Design the rear end of a servo motor. It holds the rear bearing, the encoder and two connectors. Datum: axis and joint face with the housing, z rearward, y up.

- Housing: bore 88 H7, 10 deep, before z = 0, sealed with an O-ring 84 x 2; M4 threads at (±25.5, -42.5) and (±42.5, ±25.5); 3 mm dowel, 3 proud, at (19.5, -43.5).
- Bearing 15 x 35 x 11 from z = -5, free to slide; a spring washer 2.2 mm high behind it pushes with 234 N. Radial load 143 N.
- Encoder: 50 mm across, ends at z = 54; its bracket needs four M3 threads at (±31, ±7), z = 22.
- Connectors: 28 mm square, on a flat at y = 49, centred at z = 14 and 45.5; M3 screws 22.6 apart, leads through the middle.
- Two lead sockets, 14.6 x 7 and 7.5 x 5.5 with collars 0.5 proud all round, stick through from the front at radius 30.8, at 120° and 90°. A rubber grommet holds them and fills the opening.
- One M4 earth screw.

A cover shuts the rear, with an O-ring in its face and four M3 screws at (±32.5, ±18.75). IP65, 125 °C, 8,000 a year.

So many bosses and rooms in one body call for a die casting, in A380, with machining only at the spigot, seats, faces, threads and the holes for M4 screws and dowel.

The length of 60.5 mm follows from the two connector bases, which end at z = 59.5. Their pad is milled flat at y = 49. Ribs under it keep the M3 threads blind, so water cannot follow the screws.

A 4 mm bulkhead carries the bearing cup. Its seat is 35.01 mm, so the ring can slide, and it stops at z = 8.2: bearing end at 6 plus the washer's 2.2. A window between radii 25 and 37, from 78° to 138°, passes both sockets.

Behind the bulkhead the room is 85 mm wide at its mouth, drafted 1.3°. Four posts of 7 mm take the bracket, and a shorter one takes the earth screw.

Outside, grooves on three sides give the M4 heads access. The top has none, as the flat continues there. The spigot is 87.93 mm, and its O-ring groove leaves 1.6 mm to the housing's bore.

The model, in FreeCAD:

```python
"""Rear casting."""

import math
import FreeCAD as App
import Part
from FreeCAD import Vector

FRAME = 95  # across flats
HALF = FRAME / 2  # from the axis to each flat
BARREL_D = 93  # across the corners between the flats, and over the rear casting
FLAT, FLAT_LEAN = 62, 2  # width of each flat, and the lean of its flanks in degrees
CORNER_BLEND, EDGE_BLEND = 1.5, 0.5
FRONT_L = 47.5
HOUSING_L = 145
REAR_L = 60.5
REAR_X = FRONT_L + HOUSING_L
BODY_SCREW_U, BODY_SCREW_V = 25.5, 42.5  # beside the middle of a flat, and out from the axis
DOWEL_AT = (19.5, -43.5)  # clocks each casting
DOWEL_OUT = 3
REGISTER_D, SPIGOT_L, SPIGOT_PLAY = 88, 9, 0.07  # H7 in both ends of the housing
GLAND_DEPTH, GLAND_W, GLAND_AT = 1.6, 2.8, 3.5  # O-ring groove, and its distance from the joint face
LEAD_IN = 0.5
M3, M4 = 3, 4
BODY_CLEAR, DOWEL_CLEAR = 4.8, 3.3  # ISO 273 coarse for the extruded screw channels; the spigot centres, the dowel only clocks
PITCH = {M3: 0.5, M4: 0.7}
UNDER_TAP = 2  # pitches of drilled hole under a blind thread
STOCK = 0.6  # on machined faces
FACE_DRAFT, CORE_DRAFT, BOSS_DRAFT, STEEP_DRAFT = 2, 1.3, 2.5, 5
CAST_BLEND, ROOM_BLEND = 1.2, 2
SCREW_SEAT, SEAT_SINK = 8, 0.5  # flat seats for screw heads, sunk into a drafted face
PLATE_T = 5.5
GROOVE_U, GROOVE_V, GROOVE_END, GROOVE_BLEND = 20.5, 37.5, 53, 2  # grooves for screw heads: flank, floor, rear end
DECK_W, DECK_TOP = 30, 49  # the raised pad of the connectors
REAR_SPIGOT_INSIDE, BULKHEAD_T = 80, 4
REAR_BEARING = (15, 35, 11, 21.4)  # 6202
REAR_BEARING_Z, REAR_SEAT_PLAY = -5, 0.01  # from the joint face; the outer ring slides in H6
CUP_D, CUP_FLOOR, CUP_HOLE = 43, 3, 27
WINDOW = (25, 37, 78, 138)  # the sockets of the stator's leads pass it: two radii and two angles
POST_X, POST_Y, POST_D, POST_TOP, POST_THREAD = 31, 7, 7, 22, 7  # two posts for each foot of the encoder's spring plate
EARTH_AT = (21, 22)
EARTH_D = 8.5
EARTH_TOP = 14
EARTH_THREAD = 8.5
REAR_ROOM_D, BAY_WALL = 85, 3.5
DECK_RIB_Y, DECK_RIB_D = 44.2, 5.5  # ribs that keep the connectors' threads blind
COVER_SCREW_R, COVER_SCREW_ANGLE, COVER_BOSS_D, COVER_THREAD = 37.5, 30, 6.5, 7
BACKING_R = 39.8  # ribs behind the two lower grooves
LEAD_HOLE, BASE_THREAD = 16, 5.3  # under each connector
POWER_X, SIGNAL_X = 206.5, 238  # from the motor's front flange, as REAR_X; so far apart, the angled connectors' tails pass each other
BASE_HOLES = 22.6
WAVE_HIGH = 2.2

ORIGIN, X_AXIS, Z_AXIS = Vector(0, 0, 0), Vector(1, 0, 0), Vector(0, 0, 1)


def tan(degrees):
    return math.tan(math.radians(degrees))


def polar(r, degrees):
    return r * math.cos(math.radians(degrees)), r * math.sin(math.radians(degrees))


def eightfold(u, v):
    """A point beside the upper flat, mirrored and turned to all four sides."""
    return [(a * p, b * q) for p, q in ((u, v), (v, u)) for a in (1, -1) for b in (1, -1)]


BODY_SCREWS = eightfold(BODY_SCREW_U, BODY_SCREW_V)
REAR_SCREWS = [(x, y) for x, y in BODY_SCREWS if y < BODY_SCREW_V]  # none under the flat top
COVER_ANGLES = [a + b for a in (0, 180) for b in (COVER_SCREW_ANGLE, -COVER_SCREW_ANGLE)]
COVER_SCREWS = [polar(COVER_SCREW_R, a) for a in COVER_ANGLES]
POSTS = [(a * POST_X, b * POST_Y) for a in (1, -1) for b in (1, -1)]
BASE_SCREWS = [(a * BASE_HOLES / 2, b * BASE_HOLES / 2) for a in (1, -1) for b in (1, -1)]
CONNECTOR_XS = (POWER_X, SIGNAL_X)
DECK_SCREWS = [(v, x - REAR_X + u) for x in CONNECTOR_XS for u, v in BASE_SCREWS]  # x and z of the rear casting
CUP_DEPTH = REAR_BEARING_Z + REAR_BEARING[2] + WAVE_HIGH


def drawn(steps):
    """A wire of lines (two points) and arcs (three points), end to end."""
    edges = []
    for step in steps:
        points = [Vector(*p) for p in step]
        curve = Part.Arc(*points) if len(points) == 3 else Part.LineSegment(*points)
        edges.append(curve.toShape())
    return Part.Wire(edges)


def outline(points):
    """A closed polygon; a third number rounds that corner."""
    places = [Vector(p[0], p[1], 0) for p in points]
    corners = []
    for i, p in enumerate(points):
        at = places[i]
        if len(p) == 3:
            before = (places[i - 1] - at).normalize()
            after = (places[(i + 1) % len(places)] - at).normalize()
            half = before.getAngle(after) / 2
            reach = p[2] / math.tan(half)
            middle = at + (before + after).normalize() * (p[2] / math.sin(half) - p[2])
            corners.append([at + before * reach, middle, at + after * reach])
        else:
            corners.append([at])
    steps = []
    for i, corner in enumerate(corners):
        steps.append([corners[i - 1][-1], corner[0]])
        if len(corner) == 3:
            steps.append(corner)
    return drawn(steps)


def prism(wire, z, high):
    face = Part.Face(wire)
    face.translate(Vector(0, 0, z))
    return face.extrude(Vector(0, 0, high))


def turned(points):
    """A solid of revolution from (radius, z) corners; a third number rounds that corner."""
    section = Part.Face(outline(points))
    section.rotate(ORIGIN, X_AXIS, 90)
    return section.revolve(ORIGIN, Z_AXIS, 360)


def bar(width, top, lean):
    """Corners of a bar from the axis up to top, of that width there, with leaning flanks."""
    root = width / 2 + top * tan(lean)
    return [(root, 0), (width / 2, top), (-width / 2, top), (-root, 0)]


def slot(length, d):
    """A slot from the origin along x, of that length between centres."""
    r = d / 2
    return drawn([
        [(0, -r), (length, -r)],
        [(length, -r), (length + r, 0), (length, r)],
        [(length, r), (0, r)],
        [(0, r), (-r, 0), (0, -r)],
    ])


def arc_slot(inner, outer, start, stop, blend, grow=0):
    """A slot between two radii and two angles with blended corners, grown all round."""
    middle = (start + stop) / 2
    corners = []
    for r, edge, way in ((outer - blend, start, -1), (outer - blend, stop, 1), (inner + blend, stop, 1), (inner + blend, start, -1)):
        angle = edge - way * math.degrees(math.asin(blend / r))
        x, y = polar(r, angle)
        side = edge + way * 90
        rim = angle if r > (inner + outer) / 2 else angle + way * 180
        corners.append([(x + p, y + q) for p, q in [polar(blend + grow, t) for t in (side, (side + rim) / 2, rim)]])
    a, b, c, d = corners
    b.reverse()
    d.reverse()
    return drawn([
        a, [a[2], polar(outer + grow, middle), b[0]],
        b, [b[2], c[0]],
        c, [c[2], polar(inner - grow, middle), d[0]],
        d, [d[2], a[0]],
    ])


def blind_thread(size, depth):
    """A tapped hole from z = 0 down, with the drill's run-on and its point of 140 degrees."""
    core, floor = (size - PITCH[size]) / 2, depth + UNDER_TAP * PITCH[size]
    return turned([(0, 0), (size / 2, 0), (size / 2, -depth), (core, -depth), (core, -floor), (0, -floor - core * tan(20))])


def blind_hole(d, depth):
    return turned([(0, 0), (d / 2, 0), (d / 2, -depth), (0, -depth - d / 2 * tan(20))])


def flat_side():
    """The upper flat with its flanks, from the round on the right to the round on the left."""
    r, b, e = BARREL_D / 2, CORNER_BLEND, EDGE_BLEND
    nx, ny = polar(1, FLAT_LEAN)  # square to the right flank
    out = FLAT / 2 * nx + HALF * ny  # from the axis to that flank
    angle = FLAT_LEAN + math.degrees(math.acos((out + b) / (r + b)))
    cx, cy = polar(r + b, angle)
    ey = HALF - e
    ex = (out - e - ey * ny) / nx
    px, py = polar(b, (angle + FLAT_LEAN) / 2)
    qx, qy = polar(e, (90 + FLAT_LEAN) / 2)
    low, high = (cx - b * nx, cy - b * ny), (ex + e * nx, ey + e * ny)
    right = [
        [polar(r, angle), (cx - px, cy - py), low],
        [low, high],
        [high, (ex + qx, ey + qy), (ex, HALF)],
    ]
    left = [[(-x, y) for x, y in reversed(step)] for step in reversed(right)]
    return right + [[(ex, HALF), (-ex, HALF)]] + left


def frame_section():
    """Four flats on a circle: the outline that housing and castings share."""
    quarter = flat_side()
    x, y = quarter[0][0]
    quarter.append([quarter[-1][-1], polar(BARREL_D / 2, 135), (-y, x)])
    steps = []
    for _ in range(4):
        steps += quarter
        quarter = [[(-y, x) for x, y in step] for step in quarter]
    return drawn(steps)


def barrel_section():
    """The round of the rear casting with its flat top."""
    top = flat_side()
    return drawn(top + [[top[-1][-1], (0, -BARREL_D / 2), top[0][0]]])


def screw_seats():
    """Flat seats of the body screws, each open toward the slide that forms it."""
    seats = []
    for angle in (0, 90, 180, 270):
        for u in (BODY_SCREW_U, -BODY_SCREW_U):
            seat = prism(slot(2 * SCREW_SEAT, SCREW_SEAT), PLATE_T, 1)
            seat.rotate(ORIGIN, Z_AXIS, 90)
            seat.translate(Vector(u, BODY_SCREW_V, 0))
            seat.rotate(ORIGIN, Z_AXIS, angle)
            seats.append(seat)
    return seats


def spigot_as_cast(d, high, way, face):
    """A spigot of that finished size, which stands from z = face toward way (1 or -1)."""
    tip = d / 2 + STOCK
    root, foot = tip + high * tan(BOSS_DRAFT), face + way * STOCK
    return turned([(0, face), (root + CAST_BLEND, face), (root + CAST_BLEND, foot), (root, foot, CAST_BLEND), (tip, foot + way * high), (0, foot + way * high)])


def spigot_cut(way, face):
    """What the lathe takes off a joint face and its spigot, with the O-ring's groove."""
    r, root = (REGISTER_D - SPIGOT_PLAY) / 2, REGISTER_D / 2 - GLAND_DEPTH
    points = [(FRAME, 0), (r, 0), (r, GLAND_AT), (root, GLAND_AT), (root, GLAND_AT + GLAND_W), (r, GLAND_AT + GLAND_W),
              (r, SPIGOT_L - LEAD_IN), (r - LEAD_IN, SPIGOT_L), (0, SPIGOT_L), (0, SPIGOT_L + 2), (FRAME, SPIGOT_L + 2)]
    return turned([(x, face + way * z) for x, z in points])


def boss(at, d, top, root, tail=0):
    """A drafted boss, d across at its top; a tail ties it outward to the wall."""
    grow = 2 * abs(top - root) * tan(CORE_DRAFT)
    if not tail:
        return Part.makeCone((d + grow) / 2, d / 2, top - root, Vector(at[0], at[1], root))
    sections = []
    for z, width in ((root, d + grow), (top, d)):
        section = slot(tail, width)
        section.rotate(ORIGIN, Z_AXIS, math.degrees(math.atan2(at[1], at[0])))
        section.translate(Vector(at[0], at[1], z))
        sections.append(section)
    return Part.makeLoft(sections, True, True)


def bay_section(z, inset=0):
    """The encoder's room reaches up into the corners of the flat top."""
    side, top, low = FLAT / 2 - BAY_WALL - inset, HALF - BAY_WALL - inset, CUP_D / 2 + BAY_WALL + inset
    blend = 1.5 * ROOM_BLEND - inset
    section = outline([(side, low, blend), (side, top, blend), (-side, top, blend), (-side, low, blend)])
    section.translate(Vector(0, 0, z))
    return section


def rear_room():
    """The room behind the bulkhead, with its bosses and ribs."""
    end, floor, r = REAR_L + STOCK, BULKHEAD_T / 2, REAR_ROOM_D / 2
    fall = (end - BULKHEAD_T) * tan(CORE_DRAFT)
    room = turned([(0, CUP_DEPTH + CUP_FLOOR), (CUP_D / 2 - 0.5, CUP_DEPTH + CUP_FLOOR, ROOM_BLEND), (CUP_D / 2, BULKHEAD_T, CAST_BLEND),
                   (r - fall, BULKHEAD_T, ROOM_BLEND), (r, end), (0, end)])
    bay = Part.makeLoft([bay_section(BULKHEAD_T, fall), bay_section(end)], True, True)
    room = room.fuse(bay).removeSplitter()
    bosses = [boss(at, COVER_BOSS_D, end, floor, tail=COVER_BOSS_D) for at in COVER_SCREWS]
    bosses += [boss(polar(BACKING_R + COVER_BOSS_D, 270 + side * COVER_SCREW_ANGLE), 2 * COVER_BOSS_D, end, floor) for side in (1, -1)]
    bosses += [boss((side * BASE_HOLES / 2, DECK_RIB_Y), DECK_RIB_D, end, floor) for side in (1, -1)]
    bosses += [boss(at, POST_D, POST_TOP + STOCK, floor) for at in POSTS]
    bosses.append(boss(EARTH_AT, EARTH_D, EARTH_TOP + STOCK, floor))
    for post in bosses:
        room = room.cut(post)
    return room


def rear_as_cast():
    nose, end = -SPIGOT_L - STOCK, REAR_L + STOCK
    seat = (REAR_BEARING[1] - STOCK) / 2
    root, fall = PLATE_T + SEAT_SINK, (FRAME - GROOVE_V) * tan(FACE_DRAFT)

    # open toward +y
    brim, grow = GROOVE_V + HALF / 2, HALF / 2 * tan(STEEP_DRAFT)
    far, front = GROOVE_U + HALF, GROOVE_END - 2 * REAR_L
    groove = Part.makeWedge(GROOVE_U, GROOVE_V, front, front - grow, GROOVE_U - grow,
                            far, brim, GROOVE_END, GROOVE_END + grow, far + grow)
    edges = [e for e in groove.Edges if e.CenterOfMass.z > -REAR_L and e.CenterOfMass.y < brim - 1]
    groove = groove.makeFillet(GROOVE_BLEND, edges)
    grooves = [groove, groove.mirror(ORIGIN, X_AXIS)]

    plate = prism(frame_section(), -STOCK, root + STOCK)
    plate = plate.cut(turned([(GROOVE_V, root), (FRAME, root - fall), (FRAME, root + 1), (GROOVE_V, root + 1)]))
    plate = plate.cut(screw_seats())

    # before and behind the bulkhead, with the bearing cup
    rooms = [turned([(0, nose), (REAR_SPIGOT_INSIDE / 2, nose), (REAR_SPIGOT_INSIDE / 2 - 0.5, 0, CAST_BLEND), (CUP_D / 2 + 0.5, 0, CAST_BLEND),
                     (CUP_D / 2, nose + 0.1), (seat, nose + 0.1), (seat - 0.7, CUP_DEPTH - STOCK), (CUP_HOLE / 2, CUP_DEPTH - STOCK),
                     (CUP_HOLE / 2 + 0.4, CUP_DEPTH + CUP_FLOOR), (0, CUP_DEPTH + CUP_FLOOR)])]
    rooms.append(rear_room())
    high = BULKHEAD_T + 1
    window_top = arc_slot(*WINDOW, ROOM_BLEND, high * tan(STEEP_DRAFT))
    window_top.translate(Vector(0, 0, high))
    rooms.append(Part.makeLoft([arc_slot(*WINDOW, ROOM_BLEND), window_top], True, True))
    for x in CONNECTOR_XS:
        rooms.append(Part.makeCone(LEAD_HOLE / 2 + 0.5, LEAD_HOLE / 2 - 0.5, DECK_TOP - WINDOW[1],
                                   Vector(0, DECK_TOP + 1, x - REAR_X), Vector(0, -1, 0)))

    casting = prism(barrel_section(), -STOCK, end + STOCK)
    for angle in (90, 180, 270):
        for side in grooves:
            tool = side.copy()
            tool.rotate(ORIGIN, Z_AXIS, angle)
            casting = casting.cut(tool)
    casting = casting.fuse(plate).removeSplitter()
    deck = prism(outline(bar(DECK_W, DECK_TOP + STOCK / 2, STEEP_DRAFT)), -STOCK, end + STOCK)
    casting = casting.fuse(deck).removeSplitter()
    casting = casting.fuse(spigot_as_cast(REGISTER_D, SPIGOT_L, -1, 0)).removeSplitter()
    for room in rooms:
        casting = casting.cut(room)
    return casting.removeSplitter()


def make_rear_casting():
    seat = (REAR_BEARING[1] + REAR_SEAT_PLAY) / 2
    cuts = [
        spigot_cut(-1, 0),
        turned([(0, -SPIGOT_L), (seat + LEAD_IN, -SPIGOT_L), (seat, LEAD_IN - SPIGOT_L), (seat, CUP_DEPTH), (0, CUP_DEPTH)]),
        Part.makeCylinder(FRAME, 2, Vector(0, 0, REAR_L)),
        Part.makeBox(FLAT, 2, 2 * REAR_L, Vector(-FLAT / 2, DECK_TOP, -REAR_L / 2)),
    ]
    for x, z in DECK_SCREWS:
        hole = blind_thread(M3, BASE_THREAD)
        hole.rotate(ORIGIN, X_AXIS, -90)
        hole.translate(Vector(x, DECK_TOP, z))
        cuts.append(hole)
    for x, y in REAR_SCREWS:
        cuts.append(Part.makeCylinder(BODY_CLEAR / 2, 2 * PLATE_T + 2, Vector(x, y, -PLATE_T - 1)))
    dowel = blind_hole(DOWEL_CLEAR, DOWEL_OUT + LEAD_IN)
    dowel.rotate(ORIGIN, X_AXIS, 180)
    dowel.translate(Vector(*DOWEL_AT, 0))
    cuts.append(dowel)
    for x, y in COVER_SCREWS:
        hole = blind_thread(M3, COVER_THREAD)
        hole.translate(Vector(x, y, REAR_L))
        cuts.append(hole)
    for spots, top, size, depth in ((POSTS, POST_TOP, M3, POST_THREAD), ([EARTH_AT], EARTH_TOP, M4, EARTH_THREAD)):
        for x, y in spots:
            cuts.append(Part.makeCylinder(EARTH_D / 2 + 0.5, 1, Vector(x, y, top)))
            hole = blind_thread(size, depth)
            hole.translate(Vector(x, y, top))
            cuts.append(hole)

    casting = rear_as_cast()
    for tool in cuts:
        casting = casting.cut(tool)
    return casting.removeSplitter()


result = make_rear_casting()
Part.show(result)
```
